The deck covers the disc brush of a walk-behind scrubber, carries its gearmotor and hangs on two lift arms.

- Datum: the brush axis at floor level.
- Gearmotor on top: face 114 mm up, pilot 62 mm, four M8 on a 60 mm radius. Torque 22 N m, peak 55 N m.
- Below: brush 510 mm across at the floor, with its hub reaching 100 mm up.
- Two brackets bolt on 126 mm up, each by two M8, 10 ± 20 mm behind the axis and 124 mm to either side. Beside them, 158 to 166 mm out, the arms' heels strike at the same height, 10 mm ahead of the axis and 35 mm behind it.
- A water nozzle M12, 90 mm behind and 60 mm left.
- A bristle strip clips on a round rim 5 mm thick, 286 mm in radius, 27 mm up.
- The assembly weighs 21 kg. Detergent water; 1,500 a year.

One piece must hold a motor square, bear the arms' blows and stay stiff over 572 mm. A gravity die casting in A356 does this without welding. At 1,500 a year a permanent mould pays, and the alloy stands daily wetting once painted.

The form is a shallow dome with a 5 mm wall. Its side leans out 2 mm over 34 mm of height, so it leaves the mould. The rim's inside stands 26 mm clear of the brush, and the roof clears the hub by 9 mm.

Two raised pads, 92 by 74 mm, carry both the brackets and the heels' stops, so both work from one height. With sharp feet, or sharp inside corners under their tops, the casting could tear there as it shrinks, so both have a 3 mm radius. The pads' upright corners are rounded 10 mm, which leaves 5 mm inside the wall for that radius to run round. Under the tops it ends 0.7 mm short of the nuts on the bracket bolts.

Only the motor seat is milled. Seat, pilot and bolt holes are cut in one set-up, with the casting standing on its rim, which sets the motor and the brush on its shaft square to the deck. At 55 N m each motor bolt sees 55 / 0.06 / 4 = 230 N.

A nut holds the nozzle from below, so its hole must clear the thread. A 12 mm hole would be no wider than the M12 itself, and paint would close it. It is drilled 13 mm, which leaves 0.5 mm all round.

The part in CadQuery (millimetres):

```python
"""Deck."""

import math
import cadquery as cq

Z = cq.Vector(0, 0, 1)
SIDES = (-1, 1)

CLEAR = {3: 3.4, 4: 4.5, 5: 5.5, 6: 6.6, 8: 9, 12: 12.5}
DECK_WALL = 5
MOTOR_SEAT_Z = 114
PILOT_D = 62
DECK_SECTION = [(0, MOTOR_SEAT_Z, 0), (82, MOTOR_SEAT_Z, 8), (92, 110, 8), (150, 110, 400), (266, 97, 9), (268, 63, 3), (280, 58, 10), (285.6, 35, 30), (286, 27, 0)]
MOTOR_BOLT_R = 60
PAD_X, PAD_Y, PAD_Z = (-38, 54), (108, 182), 126
PAD_R, PAD_FILLET = 10, 3  # the pads' upright corners; the radius at their feet and under their tops, against tears
BRACKET_BOLT_X, BRACKET_BOLT_Y = 20, 124
NOZZLE_AT, NOZZLE_HOLE = (90, -60), 13  # the hole clears the M12 thread, paint included
PIVOT_BACK = 10  # the deck hangs behind its centre of mass, so that it lies level on the arms' rear heels when it is raised


def track(points, inset=0):
    """Rounded corners (start, middle, end) of an open line through (a, b, radius), moved to its left by inset."""
    spots, corners = [cq.Vector(a, b, 0) for a, b, _ in points], []
    for k, here in enumerate(spots):
        before = (here - spots[k - 1]).normalized() if k else (spots[1] - here).normalized()
        after = (spots[k + 1] - here).normalized() if k < len(spots) - 1 else before
        turn = math.atan2(before.cross(after).z, before.dot(after))
        left = (Z.cross(before) + Z.cross(after)).normalized()
        here = here + left * (inset / math.cos(turn / 2))
        radius = points[k][2]
        radius = max(radius - math.copysign(1, turn) * inset, 0) if radius else 0
        reach, bulge = radius * abs(math.tan(turn / 2)), math.copysign(radius / math.cos(turn / 2) - radius, turn)
        corner = (here - before * reach, here + left * bulge, here + after * reach)
        corners.append([(spot.x, spot.y) for spot in corner])
    return corners


def deck_pad(side, inset):
    (x0, x1), (y0, y1), foot_z = PAD_X, PAD_Y, 95

    def section(inset):
        return cq.Sketch().rect(x1 - x0 - 2 * inset, y1 - y0 - 2 * inset).vertices().fillet(PAD_R - inset)

    top = section(inset).moved(cq.Location(cq.Vector(0, 0, PAD_Z - inset - foot_z)))
    return (
        cq.Workplane("XY", origin=((x0 + x1) / 2, side * (y0 + y1) / 2, foot_z))
        .placeSketch(section(inset - 2), top)
        .loft(ruled=True)
    )


def at_pad_foot(edge):
    """Whether a pad meets the roof at this edge."""
    (x0, x1), (y0, y1), roof = PAD_X, PAD_Y, DECK_SECTION[2][1]
    at = edge.Center()
    return x0 - 2 < at.x < x1 + 2 and y0 - 2 < abs(at.y) < y1 + 2 and at.z < roof + 1


def deck_skin(inset):
    corners = track(DECK_SECTION, -inset)
    rim_z = DECK_SECTION[-1][1]
    profile = cq.Workplane("XZ").moveTo(*corners[0][0])
    for start, middle, end in corners[1:-1]:
        profile = profile.lineTo(*start).threePointArc(middle, end)
    skin = (
        profile.lineTo(corners[-1][2][0], rim_z)
        .lineTo(0, rim_z)
        .close()
        .revolve(360, (0, 0, 0), (0, 1, 0))
    )
    for side in SIDES:
        skin = skin.union(deck_pad(side, inset))
    if inset:  # the room inside: the corners under the pads' tops
        return skin.faces(">Z").edges().fillet(PAD_FILLET)
    return skin.edges().filter(at_pad_foot).fillet(PAD_FILLET)


def bracket_bolts():
    return [(PIVOT_BACK + a * BRACKET_BOLT_X, b * BRACKET_BOLT_Y) for b in SIDES for a in SIDES]


result = (
    deck_skin(0)
    .cut(deck_skin(DECK_WALL))
    .copyWorkplane(cq.Workplane("XY", origin=(0, 0, PAD_Z)))
    .pushPoints([(0, 0)])
    .hole(PILOT_D)
    .polarArray(MOTOR_BOLT_R, 45, 360, 4)
    .hole(CLEAR[8])
    .pushPoints(bracket_bolts())
    .hole(CLEAR[8])
    .pushPoints([NOZZLE_AT])
    .hole(NOZZLE_HOLE)
)
```
